A guitar's truss rod is adjusted through an opening in the headstock's face, just behind the nut. This piece hides the opening but lets a key in. Datum: the nut's rear edge on the centreline; x toward the tuners, y to the bass side.

- Opening: 12 mm wide to x 28, then 8 mm wide to x 46.5, where it ends in a 4 mm radius. Solid wood around it.
- The short arm of a 4 mm hex key must go in between x 8 and 30 and swing, with the piece in place. For the long arm the piece may come off.
- A separate 1 mm door swings on top to close the key's way in. Door, spring washer and screw head need 3.3 mm.
- Strings pass at least 5 mm above the face.
- Tuner washers, 14 mm across, at (42, 26) and (65.5, 19).
- Black; handled a few times a year; 2,000 a year.

Height decides the thickness: 5 mm under the strings, less 3.3 for the door and its screw, leaves 1.7. A flat 1.5 mm ABS sheet fits and can be cut to shape with a steel-rule die, without a mould.

The plate tapers from 37 mm wide at the nut to 12.5 mm at x 52. That covers the opening to within 0.5 mm of the nut and stays clear of the tuner washers.

Its window starts at x 8 and is 15 mm wide as far as x 18, wider than the opening below, so the plate doesn't limit the key's swing there. It narrows toward x 30, which leaves material beside it.

Three 3 mm holes take 2.2 mm screws: two near the nut at y ±12.3 and one at the narrow end, all in solid wood. The one at y −12.3 also serves as the door's pivot. At least 2.5 mm of sheet stays round each hole, and the corners have 1.5 mm radii.

CAD program (OpenSCAD, mm):

```openscad
// Rod cover.

$fn = 96;

rod_cover = [[0.5, 18.5], [0.5, -18.5], [52, -7.5], [52, 5]];
rod_cover_r = 1.5;
rod_cover_t = 1.5;
rod_cover_screws = [[6, -12.3], [6, 12.3], [48, -4]];
rod_cover_hole = 3;
rod_window = [[8, 7.5], [8, -7.5], [18, -7.5], [30, -2], [30, 4.5], [18, 7.5]];  // under the door

module rounded_polygon(points, r) {
    offset(r = r)
        offset(delta = -r)
            polygon(points);
}

module cover() {
    linear_extrude(height = rod_cover_t)
        difference() {
            rounded_polygon(rod_cover, rod_cover_r);
            rounded_polygon(rod_window, rod_cover_r);
            for (p = rod_cover_screws)
                translate(p)
                    circle(d = rod_cover_hole);
        }
}

cover();
```
